Sweat must not leak out of an artificial arm's socket around its two skin electrodes. Each electrode case is 18 x 27 mm with 3 mm corners and stands in a window of 18.4 x 27.4 mm. Foam presses it lightly on the skin, so it has to shift a little as the muscle moves. From the window's centre, two grooves 3 mm wide for the case's pegs run out to 17.8 mm along its length, and they leak too. Round the window, on the side away from the skin, the socket has a flat land of 25 x 42 mm with 9 mm corners. The case stands 2 mm or more above this land. With two in each arm, 300 are needed a year.

The seal has to close the gap round the case and both peg grooves, yet let the case float. A flat frame of soft EPDM does this: its outer part is bonded to the land and its inner edge grips the case.

The opening is 17.6 x 26.6 mm, 0.2 mm smaller than the case on every side, so the rubber is stretched round it. Only 0.4 mm of the 1 mm thick rubber overhangs the window, too little to bend, so glue right up to the window would hold the case fast. The glue must therefore keep to the outermost 1.5 mm of the frame, in an unbroken ring. That leaves a free lip 2 mm wide along the case's sides and 6 mm at its ends, which bends as the case shifts and takes little of the foam's pressure. The frame fills the whole 25 x 42 mm land. Its ends reach 21 mm from the centre, 3.2 mm past the grooves, which leaves a glued border beyond each one.

As a plain flat shape it is laser cut from sheet and needs no mould.

The model, in CadQuery:

```python
"""Electrode seal. Bonded round the socket's window and stretched round the electrode: it keeps sweat in the socket"""

import cadquery as cq

ELECTRODE_SIZE = (18, 10, 27)
SEAL_SIZE = (25, 42, 9)
SEAL_THICK = 1
SEAL_GRIP = 0.2
ELECTRODE_ROUND = 3

wide, _, long = ELECTRODE_SIZE
seal_wide, seal_long, seal_round = SEAL_SIZE

window = (
    cq.Workplane("XY")
    .rect(wide - 2 * SEAL_GRIP, long - 2 * SEAL_GRIP)
    .extrude(SEAL_THICK)
    .edges("|Z")
    .fillet(ELECTRODE_ROUND - SEAL_GRIP)
)
seal = (
    cq.Workplane("XY")
    .rect(seal_wide, seal_long)
    .extrude(SEAL_THICK)
    .edges("|Z")
    .fillet(seal_round)
    .cut(window)
)

result = seal
```
